Groundstaff set a marking robot's line width by turning a screw inside the spray head. They need a knob outside the hood. Distances run outwards along the screw from the knob's seat.

- The screw's end is 5.96 mm thick and reaches 22 mm past the seat. From 2 mm on it has a flat, 2.5 mm from the axis.
- A spring washer of 12 mm diameter lies at the seat; the knob presses on it to hold the setting.
- The hood's outer face is at 29.4 mm. The screw ends inside the hood, behind an upright slot 24 mm wide and open at the bottom. The knob comes out through this slot and rides up and down in it with the screw, and the hood lifts off over the knob.
- It is turned with wet or gloved fingers, up to 18 turns at a time.
- Paint and wash water reach it. 200 a year.

The grip must be outside the hood and the seat is 29 mm inside it, so the knob is a long neck with a disc on its end. It is turned in one piece from 6061-T6, knurled on the grip (drawn smooth) and anodised black against paint and water.

The neck is 16 mm thick, which leaves 4 mm on each side in the slot and fully covers the spring washer. It is 50 mm long, so the grip starts 20.6 mm beyond the hood and fingers fit behind it. The grip is 42 mm across and 12 mm thick, enough for gloves.

A 6 mm bore, 24 mm deep, takes the 22 mm of screw without touching bottom. An M4 set screw, 8 mm from the seat, presses on the flat, so the knob cannot slip round and comes off with one key.

CAD program (FreeCAD, mm):

```python
"""Width knob."""

from math import radians, tan
import FreeCAD as App
import Part
from FreeCAD import Vector

JOURNAL_D = 6
KNOB_D = 42
KNOB_T = 12
WIDTH_KNOB_L = 62
KNOB_SCREW = 8
UP, DOWN = Vector(0, 0, 1), Vector(0, 0, -1)
WEST = Vector(-1, 0, 0)


def hole(d, point, way, depth):
    """A plain hole from the given point inward, against the way that the face looks."""
    return Part.makeCylinder(d / 2, depth, point, -way)


def drilled(d, point, way, depth):
    """A blind hole that ends in the drill's point."""
    tip = d / 2 / tan(radians(59))
    cone = Part.makeCone(d / 2, 0, tip, point - way * depth, -way)
    return hole(d, point, way, depth).fuse(cone)


def turned(*steps):
    """Revolves a half section of (diameter, z) points about z."""
    points = [Vector(d / 2, 0, z) for d, z in steps]
    section = Part.Face(Part.makePolygon(points + points[:1]))
    return section.revolve(Vector(0, 0, 0), UP, 360)


def knob_outside(neck, length):
    grip = length - KNOB_T
    return [(neck - 1, 0), (neck, 0.5), (neck, grip), (KNOB_D - 2, grip), (KNOB_D, grip + 1), (KNOB_D, length - 1), (KNOB_D - 2, length)]


def make_knob(neck, length, bore, depth):
    knob = turned((0, 0), *knob_outside(neck, length), (0, length))
    knob = knob.cut(drilled(bore, Vector(0, 0, 0), DOWN, depth))
    knob = knob.cut(drilled(10, Vector(0, 0, length), UP, 1.5))
    knob = knob.cut(hole(4, Vector(-neck / 2, 0, KNOB_SCREW), WEST, neck / 2))
    return knob.removeSplitter()


WIDTH_KNOB = (16, WIDTH_KNOB_L, JOURNAL_D, 24)

result = make_knob(*WIDTH_KNOB)
Part.show(result)
```
